The last piece of an underwater vehicle's tail: it fairs the body to its end and shelters the elevators' linkage.

Datum: the joint face on the tail block, at its lowest point.
- The joint's outline is 98 mm wide and 86 mm high, widest 48 mm up. The cap must meet it flush.
- The tail block has two pilot holes for 4.2 mm tapping screws, 36 mm to each side and 35 mm up, parallel to the axis. A driver must reach them from behind.
- Linkage swings inside, up to 50 mm behind the joint, 27 mm to each side and down to 46 mm. Only its screw heads, 10 mm across, stand out to 34 mm; at full travel their centres are at most 39 mm behind the joint, and there 63 mm up. It comes in from above and in front.
- At full travel the elevators' underside comes down to 83 mm height at 32 mm behind the joint, and to 75 mm at 66 mm.
- The cap may end no further back than 80 mm.
- It floods, and carries only the wash of the waves. The tail block is hollow and open at the joint, and drains forward. 12 a year.

With no hinge load to carry, the cap can be a thin shell. It is powder-printed in PA12, because the outline changes in every section and 12 a year pay for no mould.

It is 66 mm long and narrows to 48 mm at its end. The 3 mm wall follows the outside, which leaves the inside free for the linkage, though the screw heads pass the wall by less than 1 mm at full travel. Run the elevators to both ends with the cap on, and sand the wall inside where a head touches. The top is cut off level at 70 mm, 5 mm under the elevators at their lowest. That cut is also the way in for the linkage. The rear end stays open, but its lower lip lies 43 mm up. The water below that runs forward down the sloping floor into the tail block, but for a puddle under 2 mm deep at the joint.

The screws lie where the shell curves inward behind them. Each therefore has a 5 mm seat at the joint and a trough 9 mm wide behind it, open to the outside, for the head and the driver. The trough has its own wall, so the shell stays closed there. The outside is filled and painted.

The part in CadQuery (millimetres):

```python
"""Tail cap, drawn in the vehicle's sizes: x aft, y to starboard, z up. The joint's lowest point lies at x = 1846, z = 104."""

import math
import cadquery as cq

X_TAIL = 1520
TAIL_ROWS = [(X_TAIL, 65, 5.2, 139.8, 72.5, 2), (1565, 65, 17, 155, 85, 2.05), (1620, 65, 32, 175, 100, 2.3), (1700, 63, 55, 190, 121, 2.7), (1780, 57, 80, 194, 140, 2.8),
             (1846, 49, 104, 190, 152, 2.8), (1880, 43, 119, 187, 158, 2.6), (1900, 35, 131, 184, 160, 2.3), (1912, 24, 143, 178, 161, 2)]  # x, half width, bottom, top, widest line, fullness of the back
X_TAIL_END = 1846
TAIL_CAP_TOP = 174
X = cq.Vector(1, 0, 0)
SIDES = (-1, 1)  # port, starboard


def polar(radius, angle):
    return radius * math.cos(math.radians(angle)), radius * math.sin(math.radians(angle))


def smooth(rows, x):
    """The row at x, on curves that pass through the given rows and never overshoot them."""
    rates = [[(v - u) / (b[0] - a[0]) for u, v in zip(a, b)] for a, b in zip(rows, rows[1:])]
    slopes = [rates[0], *([2 * p * q / (p + q) if p * q > 0 else 0 for p, q in zip(a, b)] for a, b in zip(rates, rates[1:])), rates[-1]]
    k = min(max(sum(row[0] <= x for row in rows) - 1, 0), len(rows) - 2)
    h = rows[k + 1][0] - rows[k][0]
    t = (x - rows[k][0]) / h
    return [(1 + 2 * t) * (1 - t) ** 2 * a + t * (1 - t) ** 2 * h * p + t * t * (3 - 2 * t) * b + t * t * (t - 1) * h * q
            for a, b, p, q in zip(rows[k], rows[k + 1], slopes[k], slopes[k + 1])]


def spaced(start, end, step):
    count = max(math.ceil(abs(end - start) / step - 1e-9), 1)
    return [start + (end - start) * k / count for k in range(count + 1)]


def fairing(rows, start, end, wall=0.0, step=12):
    """A smooth body through rows of (x, half width, bottom, top, widest line, fullness of the back)."""
    wires = []
    for x in spaced(start, end, step):
        row, ahead, behind = smooth(rows, x), smooth(rows, x - 0.5), smooth(rows, x + 0.5)
        half, bottom, top = (row[k] + way * wall * math.hypot(1, behind[k] - ahead[k]) for k, way in ((1, -1), (2, 1), (3, -1)))
        points = []
        for k in range(32):
            c, s = polar(1, k * 360 / 32 - 90)
            n, high = (row[5], top - row[4]) if s > 0 else (2, row[4] - bottom)
            reach = (abs(c) ** n + abs(s) ** n) ** (-1 / n)
            points.append(cq.Vector(x, half * reach * c, row[4] + high * reach * s))
        wires.append(cq.Wire.assembleEdges([cq.Edge.makeSpline(points, periodic=True, parameters=list(range(33)))]))
    return cq.Workplane(obj=cq.Solid.makeLoft(wires))


TAIL_CAP_SCREWS = [cq.Plane(origin=(X_TAIL_END + 5, side * 36, 139), xDir=(0, side, -0.4), normal=X) for side in SIDES]


def screw_way(place, wide, start):
    """A trough along a screw's axis, open to one side."""
    return (
        cq.Workplane(place)
        .workplane(offset=start)
        .moveTo(20, 0)
        .rect(40 + wide, wide)
        .extrude(70)
        .edges("|X")
        .fillet(wide / 2 - 1)
    )


def make_tail_cap():
    end = TAIL_ROWS[-1][0]
    room = fairing(TAIL_ROWS, X_TAIL_END - 2, end + 1, 3, step=5)
    for place in TAIL_CAP_SCREWS:
        room = room.cut(screw_way(place, 14, -8))
    above = cq.Workplane("XY", origin=(1880, 0, TAIL_CAP_TOP)).rect(100, 120).extrude(30)
    cap = fairing(TAIL_ROWS, X_TAIL_END, end, step=5).cut(room).cut(above)
    for place in TAIL_CAP_SCREWS:
        cap = cap.cut(screw_way(place, 9, 0))
        cap = cap.cut(cq.Workplane(place).circle(4.6 / 2).extrude(-6))
    return cap


result = make_tail_cap()
```
